- Post at a rear corner of a truck's machinery bay; 300 a year.
- It stands on a steel deck, to which it is welded, and supports a horizontal top plate whose underside is 362 mm above the deck.
- Datum: deck surface and the inner face of the sheet-metal hood that closes the rear.
- Top plate: one M6 screw from above, 15 mm ahead of the hood's inner face.
- Hood: two M6 screws from behind, in line with the first, 60 and 300 mm above the deck. They are undone at every service.
- Load: top plate and cabinet weigh about 100 kg and rest on six points; allow for one post taking it all.

Even the whole 1 kN on a 30 mm square bar is only 1.1 MPa, so strength does not size this post. The threads do. The hood's screws come out at every service, and I want them in solid metal with real depth: M6, 14 mm deep, more than two diameters.

Square S235 bar gives that and a flat face for the hood to lie on. With its axis 15 mm from the hood, a 30 mm bar touches it exactly. A box tube would need rivet nuts at all three places and a plug at the top.

The bar is sawn to 362 mm and drilled in a jig. It is welded to the deck on three sides only: a bead behind would hold the hood off. The upper hood screw is 62 mm below the top, so its hole stays clear of the one drilled down from above.

CAD program (build123d, mm):

```python
"""Pillar.

z = 0 is the deck's surface. The bar's axis is x = y = 0, so the hood's inner face is at x = -15; +x points ahead, away from the hood.
"""

from build123d import *

PITCH = {3: 0.5, 4: 0.7, 5: 0.8, 6: 1, 8: 1.25, 10: 1.5, 12: 1.75, 16: 2}
UP = (0, 0, 1)
AHEAD = (1, 0, 0)
BACK = (-1, 0, 0)
LEFT = (0, 1, 0)
RIGHT = (0, -1, 0)
DECK_T = 15
DECK_Z = 355
DECK_TOP = DECK_Z + DECK_T
HOOD_TOP = 740
LID_PLATE_T = 8
HOOD_UNDER = HOOD_TOP - LID_PLATE_T
HOOD_SCREW_ZS = (430, 670)
PILLAR = 30


def outline(*corners):
    """A face through corners (x, y), rounded where a third number gives a radius."""
    with BuildSketch(mode=Mode.PRIVATE) as face:
        area = sum(a[0] * b[1] - a[1] * b[0] for a, b in zip(corners, corners[1:] + corners[:1]))
        Polygon(*[c[:2] for c in corners[::1 if area > 0 else -1]], align=None)
        for x, y, radius in (c for c in corners if len(c) > 2):
            fillet(face.vertices().sort_by_distance((x, y, 0))[0], radius)
    return face.sketch


def pad(x0, x1, y0, y1, radius=0):
    return outline(*[(x, y, radius) if radius else (x, y) for x, y in ((x0, y0), (x1, y0), (x1, y1), (x0, y1))])


def section(*corners):
    """Half the section of a round piece about z: corners (diameter, z), chamfered where a third number says so."""
    points = [Vector(c[0] / 2, c[1]) for c in corners]
    cut = []
    for k, (corner, p) in enumerate(zip(corners, points)):
        near = (points[k - 1], points[(k + 1) % len(points)])
        cut += [p + (q - p).normalized() * corner[2] for q in near] if len(corner) > 2 else [p]
    return Plane.XZ * outline(*[(p.X, p.Y) for p in cut])


def at(x=0, y=0, z=0, up=UP, ahead=None):
    return Location(Plane((x, y, z), x_dir=ahead or (LEFT if abs(up[0]) > 0.9 else AHEAD), z_dir=up))


def spots(points, on=Location()):
    return [on * Pos(*p) for p in points]


def drilled(d, depth):
    return [(d, -depth), (0, -depth - 0.3 * d)]


def blind_holes(d, depth, points, on, pitch=None):
    """Drilled holes; with a pitch they are tapped, and the tap drill goes three pitches deeper."""
    bottom = [(d, -depth), (d - pitch, -depth), *drilled(d - pitch, depth + 3 * pitch)] if pitch else drilled(d, depth)
    for place in spots(points, on):
        revolve(place * section((0, 0), (d, 0), *bottom), Axis(place.position, Plane(place).z_dir), mode=Mode.SUBTRACT)


def tapped(d, depth, points, on):
    blind_holes(d, depth, points, on, PITCH[d])


def block(x0, x1, y0, y1, z0, z1, radius=0, mode=Mode.ADD, on=Location()):
    extrude(on * Pos(0, 0, z0) * pad(x0, x1, y0, y1, radius), z1 - z0, mode=mode)


height = HOOD_UNDER - DECK_TOP
with BuildPart() as part:
    block(-PILLAR / 2, PILLAR / 2, -PILLAR / 2, PILLAR / 2, 0, height)
    tapped(6, 14, [(0, 0)], Pos(0, 0, height))
    tapped(6, 14, [(0, z - DECK_TOP) for z in HOOD_SCREW_ZS], at(-PILLAR / 2, 0, 0, BACK, RIGHT))

result = part.part
```
